This part reaches out from a column and stiffens the 10 mm deck that carries a plate tower's rotor. Datum: rotor axis, x right, y back.
- Below: an 8 mm wall along x = -31, M4 threads at y = ±60 and ±160; to its left a round column, radius 184 mm.
- Above: the deck, with six M5 countersunk holes on a 356 mm circle, the first at 45°.
- A 50 mm hub passes through on the axis.
- Plates, 85.48 (x) by 127.76 mm, rise through at (72, -50), up to 2 mm off centre. The deck's opening is 89 x 132 mm.
- A 34 mm solenoid at (141, -50) reaches 23 mm below the deck. It must be hidden, yet removable from below; its wires run to the column.
- The guard switch's 3.2 mm cable comes down through the deck at (-185, -140), outside the column, and runs into the column just under the deck.
- A 42.3 mm square motor hangs 197 mm out at 135°, and sensors at (-150, -20) and (-140, 30).
- Load: up to 340 N of magazines and up to 10.5 N m of tilt.
- Ethanol, spills; 150 a year.

Pockets from both sides and many openings call for milling, so this is a 370 mm disc of aluminium, powder coated. The solenoid sets its thickness: 23 mm hides it completely. For the same width that is 2.3³ = 12 times as stiff as the deck, so the disc takes most of the bending wherever it backs the deck.

Over the column I open a window and leave a 14 mm rim for the deck's screws. Sensors and wires pass there, and it saves 317 cm² x 2.3 cm x 2.7 g/cm³ = 2.0 kg. A 48 mm gap in the rim admits the motor.

The hatch matches the deck's 89 x 132 mm. Below, it widens to 91 x 142 mm with 30° slopes, which gather a plate that comes up off centre. Only 2 mm of metal is left between hatch and hub bore, and 1 mm at the mouth; I don't count on it for strength.

The solenoid's 36 mm hole is open below, so spills drain. Wires lie in 12 mm grooves, 16 mm deep. The wall screws' heads sink 7 mm, clear of the deck.

The part in build123d (millimetres):

```python
"""Overhang."""

from math import cos, radians, sin
from build123d import *

PITCH = {3: 0.5, 4: 0.7, 5: 0.8, 6: 1, 8: 1, 10: 1.5}  # M8 is the sensors' fine thread
CLEAR = {3: 3.4, 4: 4.5, 5: 5.5, 6: 6.6, 8: 9}
HATCH, HATCH_MOUTH, HATCH_R, HATCH_SLOPE = (89, 132), (91, 142), 7, 30  # in deck and overhang; the mouth centres a rising plate
STATION = (72, -50)  # the transfer position
WALL_X = -31
OVERHANG_R, OVERHANG_T, OVERHANG_RIM = 185, 23, 14
WALL_STUDS = [(WALL_X, y) for y in (-160, -60, 60, 160)]
DUCT_W, DUCT_DEPTH, DUCT_Y, DUCT_R = 12, 16, 40, 25  # cable ways in the overhang
MODULE = 2
PINION_Z = 17
CARRIER_Z = 180
DRIVE_ANGLE, DRIVE_R = 135, MODULE * (CARRIER_Z + PINION_Z) / 2
HOOD_W = 52
HOOD_WALL = 2
HUB_D = 50
TAPPET_X = 69
SOLENOID_D = 34
SOLENOID_ROOM = SOLENOID_D + 2
SOLENOID_AT = (STATION[0] + TAPPET_X, STATION[1])
CORD_HOLE = (-185, -140)
UP, DOWN = Rot(0, 0, 0), Rot(180, 0, 0)
ON_FLOOR = (Align.CENTER, Align.CENTER, Align.MIN)


def polar(r, angle):
    return r * cos(radians(angle)), r * sin(radians(angle))


def circle_of(d, count, start=0):
    return [polar(d / 2, start + 360 * k / count) for k in range(count)]


def seats(points, z, way=UP):
    """Places on a level face; way is the side that the screws come from."""
    return [Pos(x, y, z) * way for x, y in points]


DRIVE = Rot(0, 0, DRIVE_ANGLE) * Pos(DRIVE_R, 0) * Rot(0, 0, 180)  # its +x looks at the rotor's axis
DECK_SCREWS = circle_of(2 * OVERHANG_R - OVERHANG_RIM, 6, 45)


def drill(d, places, depth=None):
    with Locations(*places):
        Hole(d / 2, depth)


def tap(m, places, depth):
    """Blind thread; the core hole goes three pitches deeper."""
    with Locations(*places):
        CounterBoreHole((m - PITCH[m]) / 2, m / 2, depth, depth + 3 * PITCH[m])


def counterbore(m, places, depth, d):
    with Locations(*places):
        CounterBoreHole(CLEAR[m] / 2, d / 2, depth)


def lead_in(place, mouth, r, depth, angle=45):
    """A funnel that narrows from its mouth into the face."""
    with BuildSketch(mode=Mode.PRIVATE) as rim:
        RectangleRounded(*mouth, r)
    extrude(rim.sketch.moved(place * DOWN), depth, taper=angle, mode=Mode.SUBTRACT)


def cable_ways():
    with BuildSketch(mode=Mode.PRIVATE) as ways:
        with BuildLine():
            FilletPolyline(SOLENOID_AT, (SOLENOID_AT[0], DUCT_Y), (WALL_X - 20, DUCT_Y), radius=DUCT_R)
            Line(Vector(CORD_HOLE) * 0.85, Vector(CORD_HOLE) * 0.68)
        trace(line_width=DUCT_W)
    return ways.sketch


with BuildPart() as overhang:
    Cylinder(OVERHANG_R, OVERHANG_T, align=ON_FLOOR)
    with BuildSketch() as window:  # over the column, with a gap for the rotor's motor
        Circle(OVERHANG_R - OVERHANG_RIM)
        with Locations((WALL_X - 11, 0)):
            Rectangle(2 * OVERHANG_R, 2 * OVERHANG_R, align=(Align.MIN, Align.CENTER), mode=Mode.SUBTRACT)
        fillet(window.vertices().group_by(Axis.X)[-1], 10)
        with Locations(DRIVE):
            Rectangle(80, HOOD_W - 2 * HOOD_WALL)
        with Locations(STATION):
            RectangleRounded(*HATCH, 6.5)
        Circle(HUB_D / 2 + 0.5)
    extrude(amount=OVERHANG_T, mode=Mode.SUBTRACT)
    extrude(cable_ways().moved(Pos(0, 0, OVERHANG_T)), DUCT_DEPTH, dir=(0, 0, -1), mode=Mode.SUBTRACT)
    lead_in(Pos(*STATION) * DOWN, HATCH_MOUTH, HATCH_R, 10, HATCH_SLOPE)
    drill(SOLENOID_ROOM, seats([SOLENOID_AT], OVERHANG_T))  # open below: it drains, and the solenoid comes out this way
    counterbore(4, seats(WALL_STUDS, OVERHANG_T), 7, 8)
    tap(5, seats(DECK_SCREWS, OVERHANG_T), 12)

result = overhang.part
```
